- Holds a treadmill's operating console on a free-standing foot.
- Heights are from the floor, in millimetres.
- Foot: a plastic star base with a 32.2 socket, from 48 to 88, and an M6 clamping screw at 70.
- Console: a flat steel back plate with two M6 screws, one above the other at 876 and 1,026, all on one side of the pole.
- A 6 mm cable enters through the socket's floor and must reach the console at 1,107 without showing.
- The stop button is struck downward with up to 150 N, 105 to one side of the axis and 42 behind it.
- The stand has no castors; staff lift it by this part.
- Wiped with disinfectant. 60 a year.

The hidden cable asks for a hollow section, and the socket for 32 mm outside. Standard steel tube with a 1.5 mm wall gives both, with a 29 mm bore for the cable.

The blow on the stop button lands √(105² + 42²) = 113 mm from the axis and bends it with 150 N x 113 mm = 17 N m. Over 1,047 mm³ that is 16 MPa, so strength isn't the limit.

The tube is sawn to 1,022 mm. It stands on the socket's floor and ends at 1,070, above the upper console screw, and the cable leaves by the open top. A 1.5 mm wall is too thin for M6 threads. Two 9 mm holes in one side therefore take rivet nuts, at 828 and 978 mm from the lower end. Powder coating protects it from cleaning fluid. The coat adds about 0.14 mm to the diameter, and the tube itself may be 0.15 mm over: at 32.29 mm it wouldn't enter the 32.2 mm socket. The lowest 40 mm are therefore masked, and greased against rust.

The model, in build123d:

```python
"""Pole. Origin on its axis at the lower end, 48 above the floor; the console's back plate is on the +y side."""

from build123d import *

POLE_D, POLE_WALL, POLE_FROM, POLE_TO, POLE_BOLT_Z = 32, 1.5, 48, 1070, (40, 190)
CONSOLE_Z = 836
UP = (0, 0, 1)
RIGHT = (1, 0, 0)
BACK = (0, 1, 0)
CUT = Mode.SUBTRACT


def at(point, z=UP, x=None):
    """A place whose z axis points along z."""
    return Plane(origin=point, x_dir=x or (BACK if abs(Vector(z).normalized().X) > 0.9 else RIGHT), z_dir=z).location


def make_tube(diameter, wall, length):
    with BuildPart() as tube:
        with BuildSketch():
            Circle(diameter / 2)
            Circle(diameter / 2 - wall, mode=CUT)
        extrude(amount=length)
    return tube.part


plain = make_tube(POLE_D, POLE_WALL, POLE_TO - POLE_FROM)
with BuildPart() as pole:
    add(plain)
    with Locations(*[at((0, POLE_D / 2, CONSOLE_Z - POLE_FROM + z), BACK) for z in POLE_BOLT_Z]):  # for rivet nuts
        Hole(9 / 2, POLE_D / 4)

result = pole.part
```
